- Keeps one end of a compression spring in place on a flat steel wall 4 mm thick.
- Spring: 3 mm wire, 36 mm outside and 30 mm inside, with closed ends. It rests on the wall itself.
- Datum: the spring's axis and the wall's face. The wall can take a hole on the axis.
- The spring's length varies from 53 to 87 mm, and the two walls tilt by up to 4.3 degrees to each other.
- Both ends of the spring need one, so 2,000 a year.
- Indoor use, no lubrication.

The wall carries the spring's force, so this part only has to stop the end from sliding sideways. A plain disc inside the coil does that. It is turned from 6061 bar and parted off.

The disc is 29 mm across in a 30 mm coil: 0.5 mm of play all round lets the spring tilt with its walls. At 8 mm high it stands 5 mm above the closed end turn of 3 mm wire. Two discs take up 16 mm of the shortest length of 53 mm, so they never meet. Both edges have a 1 mm chamfer that leads the coil on, and either face can go to the wall.

An M5 thread runs right through. A 12 mm countersunk screw from behind the 4 mm wall fills its 8 mm and ends flush.

CAD program (CadQuery, mm):

```python
"""Spring seat."""

import cadquery as cq

SPRING_SEAT = (29, 8)


def make_spring_seat():
    diameter, height = SPRING_SEAT
    return (
        cq.Workplane("XY")
        .circle(diameter / 2)
        .extrude(height)
        .faces("<Z or >Z")
        .edges()
        .chamfer(1)
        .faces(">Z")
        .workplane(origin=(0, 0, height))
        .hole(5)
    )


result = make_spring_seat()
```
